Pilots like to record their flights, so our quadcopter carries a camera of up to 80 g above its nose. It rests on a tray that floats on four soft rubber dampers; the tray is your part.

Datum: the middle of the dampers, nose forward. They sit at ±15 mm fore and aft and ±10.5 mm sideways. Each ends in a button with a 6 mm neck, grooved for a sheet 1.5 mm thick, with a 10 mm flange on top. The camera sits over the datum and needs some way to be strapped down.

A plug stands up from the roof behind the tray, in a window that starts 25 mm aft of the datum; leave that window uncovered. The flight camera's lens ends 37.5 mm forward, and the tray should not pass it.

At full thrust the camera presses with 2.8 N. Dry outdoor use. Yearly need: 3,000.

The damper grooves call for a 1.5 mm sheet, and the load is only 0.7 N per damper. I rout the tray from phenolic laminate: flat, light and free of tooling.

It runs from 37 mm ahead of the datum to 22 mm behind it, so it stops short of both the lens and the plug's window. It is 36 mm wide near the tail and narrows to 34 mm at the nose. That gives at most 59 x 36 mm under the camera, which rests on the dampers' flanges.

Four 6 mm holes take the damper necks. The buttons push through and hold the tray without screws, which would carry vibration past the rubber.

Two slots, 18 x 2.2 mm, lie 12 mm either side of the centreline and pass a strap round the camera. They keep 3 mm of sheet between themselves and the damper holes. The tail edge has a notch 7 mm wide between the rear dampers, leaving 4 mm beside their holes. Outer corners are rounded to 2 mm.

CAD program (CadQuery, mm):

```python
"""Camera tray. The nose points to -x; the middle of the dampers lies at x = -54.5, y = 0, and the underside on z = 0."""

import cadquery as cq

SIDES = (-1, 1)
PLATE_T = 1.5
DAMPER_XS, DAMPER_Y = (-69.5, -39.5), 10.5
DAMPERS = [(x, s * DAMPER_Y) for x in DAMPER_XS for s in SIDES]
DAMPER_NECK_D = 6
TRAY_OUTLINE = [(-91.5, 0), (-89, 17), (-36, 18), (-32.5, 14.5), (-32.5, 7), (-36, 3.5), (-45, 3.5)]
TRAY_SLOT, TRAY_SLOT_Y = (-54.5, 18, 2.2), 12


def closed(half):
    """A whole outline from its half on +y."""
    return half + [(x, -y) for x, y in reversed(half) if y]


def paired(points):
    return [(x, s * y) for x, y in points for s in SIDES]


tray = (
    cq.Workplane("XY")
    .polyline(closed(TRAY_OUTLINE))
    .close()
    .extrude(PLATE_T)
    .edges("|Z")
    .fillet(2)
    .pushPoints(paired([(TRAY_SLOT[0], TRAY_SLOT_Y)]))
    .slot2D(*TRAY_SLOT[1:])
    .cutBlind(PLATE_T)
    .pushPoints(DAMPERS)
    .circle(DAMPER_NECK_D / 2)
    .cutBlind(PLATE_T)
)

result = tray
```
